A lying motor drives an upright rotor shaft in a small quadcopter, and this gear makes the turn, with a reduction near 2.6. The pinion has 7 teeth of module 0.4, 20° pressure angle, profile shifted to a 3.8 mm tip diameter. Its axis is horizontal, crosses the rotor axis and lies 7.2 mm above the belly. The pinion reaches from 5.1 to 2.3 mm from the rotor axis, and the motor's 0.8 mm shaft stands out of it to 2.0 mm from that axis.

The shaft has a knurled seat, 1.6 mm across, from 4.5 to 8.5 mm above the belly. A bush ends at 4.1 mm below. Above, another begins at 9.3 mm, with a 0.3 mm thrust washer under it. The gear passes the rotor's lift, 0.3 N at most, up to that washer, with 0.1 mm of end float. Torque is 1.3 mN m in hover and about 7.5 mN m in a jam, at up to 18,700 rpm. It runs dry, and 400,000 are needed a year.

Eighteen teeth against seven give 2.57. I mould the gear in acetal, which runs well dry, and the mould gives tooth shapes that would be slow to cut at this number.

On a face gear the right tooth changes with radius, so each tooth is built from four sections between 3.4 and 4.4 mm. Each section is the rack that rolls on the pinion at that radius. The teeth are only 1 mm long, because further in they undercut and further out they come to a point. In a jam they carry about 7.5 / 3.9 = 1.9 N.

The disc is 9 mm across and 1.0 mm thick. The hub, 3.4 mm across at its foot, stays 0.6 mm clear of the pinion's end and 0.35 mm clear of the motor shaft's. It runs from 4.15 to 8.95 mm, which sets the 0.1 mm float between bush and washer and carries the lift. The bore is 1.58 mm, a press on the knurl.

CAD program (build123d, mm):

```python
"""Crown gear."""

from build123d import *

SEAM_Z = 7.2
CROWN_TEETH = 18
CROWN_TOOTH = [(3.4, 0.5, 0.24, 0.75), (3.6, 0.87, 0.25, 0.85), (4, 1.23, 0.16, 0.85), (4.4, 1.46, 0.16, 0.78)]  # radius, thickness at root and at tip, height
CROWN_ROOT_Z, CROWN_HUB, CROWN_RIM = SEAM_Z - 2.05, 3.4, 4.5
BUSH_L = 2
BUSH_Z = (2.1, 9.3)
WASHER_T = 0.3
END_FLOAT = 0.1
KNURL_D = 1.6
PRESS = 0.02  # interference of bore and seat, not counting the knurl's crests
CROWN_Z = (BUSH_Z[0] + BUSH_L + END_FLOAT / 2, BUSH_Z[1] - WASHER_T - END_FLOAT / 2)  # ends of the crown gear's hub

with BuildPart() as tooth:
    for radius, root, tip, high in CROWN_TOOTH:
        with BuildSketch(Plane.YZ.offset(radius)):
            top = CROWN_ROOT_Z + high
            Polygon((-root / 2, CROWN_ROOT_Z), (root / 2, CROWN_ROOT_Z), (tip / 2, top), (-tip / 2, top), align=None)
    loft(ruled=True)
with BuildPart() as gear:
    with BuildSketch(Plane.XZ):
        bore, hub, rim = (KNURL_D - PRESS) / 2, CROWN_HUB / 2, CROWN_RIM
        Polygon((bore, CROWN_Z[0]), (rim, CROWN_Z[0]), (rim, CROWN_ROOT_Z), (hub, CROWN_ROOT_Z),
                (hub - 0.1, CROWN_Z[1]), (bore + 0.2, CROWN_Z[1]), (bore, CROWN_Z[1] - 0.3), align=None)
    revolve(axis=Axis.Z)
    with PolarLocations(0, CROWN_TEETH, 180 / CROWN_TEETH):
        add(tooth.part)

result = gear.part
```
